- Supports a patient's foot from heel to ball while a machine moves the leg.
- Datum: the point on the plate straight below the ankle axis; forward is toward the toes.
- Bracket below the heel: flat, from 28 mm behind to 28 mm ahead of the datum. Two M5 screws come up through it, 15 mm ahead and 24 mm to each side.
- A 4 mm foam pad covers the top, so nothing hard may stand more than 2 mm above the plate, and no nut can be held from there.
- A foot strap sticks to the underside, on a patch 38 x 30 mm centred 57 mm ahead and 31 mm to one side.
- Side room: the bracket is flat for 135 mm across, centred on the datum; beyond that it curves up into its arms.
- Load: 132 N pressed down 100 mm ahead of the datum.
- 800 a year.

A flat plate under a pad needs only an outline and some holes, so it is laser-cut, with no tool to pay for.

It runs from 28 mm behind the ankle, level with the bracket's edge, to 138 mm ahead, and is 96 mm wide. That carries heel and ball and gives the strap's patch a full seat. Over the last 26 mm it narrows to 64 mm, and all corners have a 5 mm radius, because bedding and hands brush against it.

The load bends it over the bracket's front edge: 132 N x 72 mm = 9.5 N m. In 3.04 mm sheet, 96 mm wide, that is 64 MPa, about a third of what 5052-H32 bears.

The two 6.4 mm holes take M5 clinch nuts, pressed in from above. They stand 2 mm high, within the foam's thickness, and need no holding. There is also a 6 mm hole on the centreline near the toe. The plate is left as bare aluminium.

The part in FreeCAD (millimetres):

```python
"""Sole plate."""

import FreeCAD as App
import Part
from FreeCAD import Vector

SIDES = (-1, 1)  # near, far
CLINCH = {4: (5.4, 7.9), 5: (6.4, 8.7)}  # shank, body
HUB_D = 56
HEEL_W = HUB_D
SOLE_W = 96
SOLE_TOE = 138
SOLE_TIP_W = 64
SOLE_TAPER = 26
SOLE_T = 3.04
SOLE_HOLE_AT = 114
SOLE_HOLE = 6
SOLE_R = 5
SOLE_SCREWS = [(15, s * 24) for s in SIDES]


def sole_corners():
    half = [(-HEEL_W / 2, SOLE_W / 2), (SOLE_TOE - SOLE_TAPER, SOLE_W / 2), (SOLE_TOE, SOLE_TIP_W / 2)]
    return [(x, -y) for x, y in half] + half[::-1]


def sole_plate(screw_hole):
    points = [Vector(x, y, 0) for x, y in sole_corners()]
    outline = Part.makePolygon(points + points[:1])
    plate = Part.Face(outline).extrude(Vector(0, 0, SOLE_T))
    upright = [e for e in plate.Edges if e.BoundBox.ZLength > SOLE_T / 2]
    plate = plate.makeFillet(SOLE_R, upright)
    holes = [Part.makeCylinder(screw_hole / 2, SOLE_T + 2, Vector(x, y, -1)) for x, y in SOLE_SCREWS]
    holes.append(Part.makeCylinder(SOLE_HOLE / 2, SOLE_T + 2, Vector(SOLE_HOLE_AT, 0, -1)))
    return plate.cut(holes)


result = sole_plate(CLINCH[5][0])
Part.show(result)
```
